- Holds the foot of a plastic side panel to a robot's deck, yet lets the panel grow with heat.
- 160 a year.
- Datum: the corner where the panel's inner face meets the level of the deck's top.
- Panel: 3 mm ASA, upright. Its inner face is flat and nothing may show outside.
- Deck: 3 mm aluminium with a slot 6.5 mm wide along the panel, its centre 26 mm inboard. A shoulder screw comes up through it: 6 mm shoulder, 8 mm long, then 9.5 mm of M5 thread.
- The panel moves up or down by 2.5 mm and along by 1 mm.
- Load: a hand pulling the panel outward, 50 N on each lug.
- Damp, -10 to 60 °C.

Nothing may show outside, so the lug is bonded to the panel's inner face. For a good bond it has an upright pad 28 mm wide and 36 high. A 50 N pull at deck level acts about 22 mm below the pad's middle. It stresses the glue by 50 / 1,008 + 1,100 / 6,048 = 0.23 MPa, which is little for a structural adhesive.

From the pad a foot 15 mm thick reaches inboard past the screw. It stands 2.5 mm above the deck. The 8 mm shoulder, less 3 mm of deck, leaves 5 mm of travel, so the panel can move 2.5 mm each way. A slope joins foot and pad.

The thread needs metal. A 6 mm hole, 8 mm deep, takes an M5 heat-set insert, and a 5.5 mm hole runs 5 mm further for the screw's tip. Sintered PA12 suits hot inserts and needs no mould.

The part in CadQuery (millimetres):

```python
"""Panel lug. Bonded inside a side panel. Its foot, at z = 0, floats over the deck on a shoulder screw, which slides in a slot.
It is drawn upside down: z points down to the deck, and x out to the panel. The origin lies on the screw's axis, 26 inboard of the panel's inner face and 2.5 above the deck's top."""

import cadquery as cq

PROFILE = 20
POST_X = 221
LUG_L = 36
PANEL_LUG_X = 205
CLEAR = {3: 3.4, 4: 4.5, 5: 5.5, 6: 6.6, 8: 9}
INSERT_HOLE = 6
INSERT_L = 8
PANEL_X = POST_X + PROFILE / 2


def insert_hole(body, plane):
    """Seat of an M5 heat-set insert, with room under it for the screw's tip."""
    return (
        body.copyWorkplane(cq.Workplane(plane))
        .pushPoints([(0, 0)])
        .cboreHole(CLEAR[5], INSERT_HOLE, INSERT_L, depth=INSERT_L + 5)
    )


reach = PANEL_X - PANEL_LUG_X
lug = (
    cq.Workplane("XZ")
    .polyline([(-8, 0), (reach, 0), (reach, -LUG_L), (reach - 4, -LUG_L), (reach - 14, -15), (-8, -15)])
    .close()
    .extrude(28 / 2, both=True)
)
lug = insert_hole(lug, "XY")

result = lug
```
